This pin is the upper pivot of a core that spins in a ball toy, and it also tells a switch whether the ball is shut. Heights z run up the spin axis from the ball's centre.

It slides in a split plastic housing: a 6.08 mm bore from z = 19.7 to 24, and an 8.08 mm room from 16.2 to 19.7. The ball's lid carries a bronze bush, 6 mm bore with a 0.2 mm chamfer at its mouth, from z = 24.8 to a floor at 28.8 on which the pin's end rubs. When the lid comes off, the pin must rise 1.5 mm and stop; it also needs 0.5 mm of overtravel inwards.

A spring, 3.2 mm outside and 6.3 long when fitted, pushes it from z = 16.2. A switch stem, 3.25 mm off axis, must be held down at z = 16.7 while the lid is on. The lid may arrive 2 mm off centre. A drop puts 480 N sideways in the bush. Relative speed reaches 1,500 rpm. Yearly need, 60,000.

A stepped pin with a blind hole, 60,000 times a year, is a cold-heading job, so I take C10C steel wire and nickel-plate it.

The shank is 5.92 mm for the bush. A 7.92 mm flange, 1.5 thick, sits with its underside at z = 16.7: it presses the switch stem and has 0.5 mm below. The shank's root has a 0.15 mm bevel, 6.22 mm across. If it stands on top of the flange, it meets the sharp mouth of the 6.08 mm bore 0.07 mm early, and the pin rises only 1.43 mm of the 1.5 mm needed. So I sink it into a ring recess in the flange's top, 0.15 mm deep and 6.62 mm across, which the heading die forms. Nothing wider than the 5.92 mm shank then stands above the flange, which lands flat at 1.5 mm on a face 0.5 mm wide. Flange and shank both bear in the housing, which keeps the pin straight.

The spring sits in a 3.6 mm hole, 5.8 deep, which saves length. The wall round it is 1.16 mm. In a drop the shank sees about 480 × 4.3 = 2,060 N mm, or 120 MPa at the hollow section, which the steel carries easily.

The nose tapers to a 1.6 mm flat, so it finds the bush from 2.4 mm off centre and rubs on a small radius.

The model, in FreeCAD:

```python
"""Plunger. The upper pivot. Its flange lands on the spring's seat long before the spring is solid."""

import FreeCAD as App
import Part
from FreeCAD import Vector

SOCKET_FLOOR = 28.8
PLUNGER_D, PLUNGER_PLAY, FLANGE_D, FLANGE_T = 6, 0.08, 8, 1.5  # shank and flange both bear in the housing
NOSE_D, NOSE_H = 1.6, 1.3  # finds the bush from 2.4 off the axis
SEAT_Z = 16.2
OVERTRAVEL = 0.5
FLANGE_Z = SEAT_Z + OVERTRAVEL
SPRING_FITTED = 6.3
SPRING_ROOM = 3.6


def plunger_profile():
    """(radius, z) from the floor of the spring's room round to the nose."""
    room, shank, flange = SPRING_ROOM / 2, (PLUNGER_D - PLUNGER_PLAY) / 2, (FLANGE_D - PLUNGER_PLAY) / 2
    top, floor = FLANGE_Z + FLANGE_T, SEAT_Z + SPRING_FITTED  # the shank's root is sunk into the flange's top, which lands flat round the housing's bore
    return [(0, floor), (room - 0.15, floor), (room, floor - 0.15), (room, FLANGE_Z + 0.2), (room + 0.2, FLANGE_Z), (flange - 0.15, FLANGE_Z), (flange, FLANGE_Z + 0.15),
            (flange, top - 0.15), (flange - 0.15, top), (shank + 0.35, top), (shank + 0.25, top - 0.15), (shank + 0.15, top - 0.15), (shank, top), (shank, SOCKET_FLOOR - NOSE_H - 0.2), (shank - 0.2, SOCKET_FLOOR - NOSE_H + 0.1),
            (NOSE_D / 2, SOCKET_FLOOR), (0, SOCKET_FLOOR)]


points = [Vector(r, 0, z) for r, z in plunger_profile()]
profile = Part.Face(Part.makePolygon(points + points[:1]))
plunger = profile.revolve(Vector(0, 0, 0), Vector(0, 0, 1), 360)

result = plunger
Part.show(result)
```
